We need a small disc that keeps a rotary table's spindle in its bearing and sets the preload. Measure from the bearing's outer face.

The bearing is a 6002: 15 mm bore, with the inner ring's face reaching to 20.4 mm diameter. The outer ring's face starts at 28 mm and must not be touched, since it stands still while your part turns. The spindle's end lies 1 mm inside the datum face and has an M6 thread on its axis. The screw is an ISO 10642 M6 countersunk one with a 13.4 mm head. It pulls 450 N, and the disc must pass that to the inner ring only.

With the table lying flat, the base plate is 5 mm from the datum face. 1,500 a year.

Only 5 mm is free, and an M6 cap head alone is 6 mm high, so the head has to sink into the disc. At 3 mm thick with a 90 degree countersink, the head lies flush and 2 mm of air is left over the base.

The outside diameter is 21 mm. That covers the whole face of the inner ring and stays 3.5 mm short of the outer ring all round. The hole is 8.5 mm, and the screw's cone centres the disc. The cone's point comes about 0.7 mm through, inside the 1 mm gap to the spindle, so the screw goes on pulling on the ring as it is tightened.

At 450 N the stress is slight. Free-cutting steel turned from bar does it in one chucking, with a chamfer on the outer edge.

The model, in build123d:

```python
"""Retaining flange: z = 0 is the countersunk face, z = -3 the face on the bearing, from which the brief measures."""

from build123d import *

EDGE = 0.5  # chamfer of the outer edge
FLANGE_D, FLANGE_T, FLANGE_HOLE, FLANGE_SINK = 21, 3, 8.5, 13.44
DOWN = (Align.CENTER, Align.CENTER, Align.MAX)


def rims(part, *places):
    """The circular edges at these (diameter, z)."""
    circles = part.edges().filter_by(GeomType.CIRCLE)
    return [e for e in circles for d, z in places if abs(2 * e.radius - d) + abs(e.arc_center.Z - z) < 1e-3]


with BuildPart() as flange:
    Cylinder(FLANGE_D / 2, FLANGE_T, align=DOWN)
    chamfer(rims(flange, (FLANGE_D, 0)), EDGE)
    CounterSinkHole(FLANGE_HOLE / 2, FLANGE_SINK / 2, counter_sink_angle=90)

result = flange.part
```
